Two upright corners at the back of a pod rack tie its rear wall to its sides, from 100 to 1,770 mm above the floor. Measured from the post's foot, 30 mm slotted members butt against its inner side, centred at 15, 320, 875, 1,430 and 1,655 mm. Others butt against its front at 710, 1,070, 1,430 and 1,655 mm, with a 60 mm deep one at 365 mm. Each brings its own M5 end connector, which needs an 8 mm slot to grip. Thin panels are screwed to the back and the outer side. One post carries at most a quarter of the full rack, about 700 N. It stands in a cleanroom; 80 are needed a year.

Members arrive on two sides and panels on the other two, so all four faces need a slot along their whole length. A 30 x 30 mm aluminium profile with 8 mm slots gives that and matches the members' width.

The connectors sit in the members' ends and clamp a nut in the post's slot. The post therefore needs no holes, and every joint can be set to height during assembly. The only work is a square saw cut at 1,670 mm.

The section has about 406 mm² of metal, so 700 N gives 1.7 MPa; joint stiffness matters more than strength. The 6.8 mm core stays open at the top and takes the pin of an end cap. Black anodising gives a hard surface that can be wiped and sheds no paint.

CAD program (build123d, mm):

```python
"""Rear post."""

from build123d import *

P = 30
SLOT_OPEN, SLOT_LIP, SLOT_WIDE, SLOT_WALL, SLOT_DEEP = 8.2, 2.1, 16.5, 4.8, 9
CORE_D, PROFILE_R = 6.8, 2
ANCHOR_D = 11
ANCHOR_IN = 13
H = 1770
BASE_Z = 100
X = Vector(1, 0, 0)
LOW = (Align.CENTER, Align.CENTER, Align.MIN)
CUT = Mode.SUBTRACT


def facing(at, normal, along=None):
    return Location(Plane(at, x_dir=along, z_dir=normal))


def row(count, pitch, middle=0):
    return [middle + (k - (count - 1) / 2) * pitch for k in range(count)]


def boss(points, way, d, length, mode=Mode.ADD):
    with Locations(*[facing(p, way) for p in points]):
        Cylinder(d / 2, length, align=LOW, mode=mode)


def drill(points, way, d, depth):
    boss(points, way, d, depth, CUT)


def circles(points, d, mode=CUT):
    with Locations(*points):
        Circle(d / 2, mode=mode)


def both_sides(half):
    return [*half, *[(-x, y) for x, y in half[::-1]]]


def profile_section(cells):
    """Profile 30 x 30, or 30 x 60 with its long side along x."""
    floor = SLOT_WIDE / 2 - (SLOT_DEEP - SLOT_WALL)
    half = [(SLOT_OPEN / 2, 1), (SLOT_OPEN / 2, -SLOT_LIP), (SLOT_WIDE / 2, -SLOT_LIP), (SLOT_WIDE / 2, -SLOT_WALL), (floor, -SLOT_DEEP)]
    cores = row(cells, P)
    slots = [Location((x, s * P / 2), 90 - 90 * s) for x in cores for s in (-1, 1)] + [Location((s * cells * P / 2, 0), -90 * s) for s in (-1, 1)]
    with BuildSketch() as section:
        RectangleRounded(cells * P, P, PROFILE_R)
        with Locations(*slots):
            Polygon(*both_sides(half)[::-1], align=None, mode=CUT)
        circles([(x, 0) for x in cores], CORE_D)
        if cells == 2:
            RectangleRounded(8.5, P - 5, 1, mode=CUT)
    return section.sketch


length = H - BASE_Z
anchors = 0
cells = 1

with BuildPart() as part:
    extrude(profile_section(cells), amount=length)
    if anchors:
        drill([(-P, 0, z) for z in (ANCHOR_IN, length - ANCHOR_IN)[:anchors]], X, ANCHOR_D, 2 * P)

result = part.part
```
